Three supports carry the sheet cover over our gantry's beam. From the spine's top to the underside of the cover's top is 137.8 mm. At each place the spine has two M4 threads, 20 apart across the beam and centred 60 behind its front face. The cover has 5.5 mm holes straight above them and is screwed down from outside.

The tightest place is the left end. There the beam's end plate stands 20.8 left of the line of threads. At mid-height a moving cable chain comes within 6 mm to the right of that line. Across the beam you have from 41 to 80 behind the front face. The cover weighs about 5 kg. Its stop button sits 82 above the spine, and a 100 N slap on it pushes straight rearward; the nearest support gets about 80 N of that. 360 a year.

The chain's loop decides the shape. Even an 8 mm pillar on the line of threads would leave it only 2 mm, so the support is a C: an upright near the end plate, 18 mm left of the holes, and two 28 mm flanges that reach over and under the loop.

It is folded from 3 mm DC01, 34 wide, and powder coated. The upright stands across the beam, so a slap on the stop button bends it over its 34 mm width: 80 N x 82 mm on 3 x 34² / 6 = 578 mm³ is 11 MPa. Along the beam it is soft.

The lower flange sets the sheet's thickness. Between the upright and the screws the same 6560 N mm twists it: 3 x 6560 / (34 x 3²) is 64 MPa of shear, and DC01 may yield at about 80. In 2 mm sheet it would be 145 MPa, and a slap could leave the support bent.

The lower flange has clearance holes of 4.5. The upper one takes M4 clinch nuts from below, so its top stays flat and the cover goes on with screws from outside alone. The outside height is 137.8, to meet the sheet without a shim.

The model, in CadQuery:

```python
"""Cover stay. Origin: on the spine's top, at the foot of the upright's left face, 18 left of the line of threads and 60 behind the spine's front face."""

import cadquery as cq

CLEAR = {3: 3.4, 4: 4.5, 5: 5.5, 6: 6.6, 8: 9}
CLINCH = {3: 4.2, 4: 5.4, 5: 6.4}
THIN = 1.2
SPINE_H = 60
COVER_TOP = 199
STAY_HOLES = [(18, -10), (18, 10)]


def make_cover_stay():
    high = COVER_TOP - THIN - SPINE_H
    t = 3  # a slap on the stop button twists the lower flange
    inside = (
        cq.Workplane("XY", origin=(t, 0, t))
        .box(28, 34, high - 2 * t, centered=(False, True, False))
        .edges("|Y and <X")
        .fillet(t)
    )
    clear = cq.Workplane("XY").pushPoints(STAY_HOLES).circle(CLEAR[4] / 2).extrude(t)
    clinch = (
        cq.Workplane("XY", origin=(0, 0, high - t))
        .pushPoints(STAY_HOLES)
        .circle(CLINCH[4] / 2)
        .extrude(t)
    )
    return (
        cq.Workplane("XY")
        .box(28, 34, high, centered=(False, True, False))
        .edges("|Y and <X")
        .fillet(2 * t)
        .cut(inside)
        .cut(clear)
        .cut(clinch)
    )


result = make_cover_stay()
```
